One fixed axle carries both main wheels of a hand trolley. All positions are from its middle, the same on both sides.

- Hangers: 3 mm webs with 20.5 mm holes, outer faces at 99 mm. A 3 mm washer, bore 21 mm, lies between each and its wheel.
- Wheel: bore 20.1 mm, made to slide on 20 h9 bar. The bearings' inner rings run from 102 to 174 mm, and the tyre's centre is at 135 mm.
- Outside the wheel: a washer with a 17 mm bore, 3 mm thick, then a split pin of nominal size 4 (3.7 mm wire).
- The trolley's sides are at 187.5 mm, and the axle must stay within them. It is welded to the hangers and then painted with the chassis.

Each wheel carries 1,895 N and should have 0.5 to 1 mm of end float. The wheels turn on their own bearings. Yearly need: 2,000.

Bending is greatest at the hanger's inner face, 39 mm from the tyre's centre: 1,895 N x 39 mm = 74 N m. In 20 mm bar (785 mm³) that is 94 MPa, well inside S355, which also welds to the hangers.

Bright bar already has the size the wheels need, so only the tips are turned. They drop to 16 mm at 174 mm, just outside the bearings, where nothing bends the shoulder. It has a 0.4 mm fillet. Paint would spoil the wheels' fit: a coat of 0.06 mm a side makes the bar 20.12 mm, too thick for their 20.1 mm bore. Both ends must therefore be masked, from the hangers outward, before the chassis is painted.

The 4 mm pin holes are centred at 179.6 mm. That leaves 0.6 mm between washer and hole edge, and 0.9 mm of float once the pin's own play is counted. The bar is 372 mm long and ends 1.5 mm inside the trolley's sides. Chamfered ends help the washers and wheels on.

The part in CadQuery (millimetres):

```python
"""Axle."""

import cadquery as cq

WHEEL_Y = 135
HUB_OUT = 38
RING_PROUD = 1  # the inner rings stand out of the hub, so that the washers touch nothing that turns
AXLE_L, TIP_D, AXLE_CHAMFER = 372, 16, 1
AXLE_D, SHOULDER_R = 20, 0.4
AXLE_WASHER_T, END_FLOAT, PIN_HOLE = 3, 0.6, 4
SHOULDER_Y = WHEEL_Y + HUB_OUT + RING_PROUD
PIN_Y = SHOULDER_Y + AXLE_WASHER_T + END_FLOAT + PIN_HOLE / 2

axle = cq.Workplane("XY").cylinder(AXLE_L, TIP_D / 2).edges("%CIRCLE").chamfer(AXLE_CHAMFER)
axle = axle.union(cq.Workplane("XY").cylinder(2 * SHOULDER_Y, AXLE_D / 2))

# fillets in the shoulder corners, chamfers on the shoulder rims
axle = (
    axle.edges("%CIRCLE")
    .filter(lambda e: e.radius() < AXLE_D / 2 - 0.1 and abs(e.Center().z) < SHOULDER_Y + 0.1)
    .fillet(SHOULDER_R)
)
axle = axle.edges("%CIRCLE").edges(cq.selectors.RadiusNthSelector(-1)).chamfer(AXLE_CHAMFER / 2)

pin_holes = (
    cq.Workplane("XZ")
    .pushPoints([(0, PIN_Y), (0, -PIN_Y)])
    .circle(PIN_HOLE / 2)
    .extrude(AXLE_D / 2, both=True)
)

result = axle.cut(pin_holes)
```
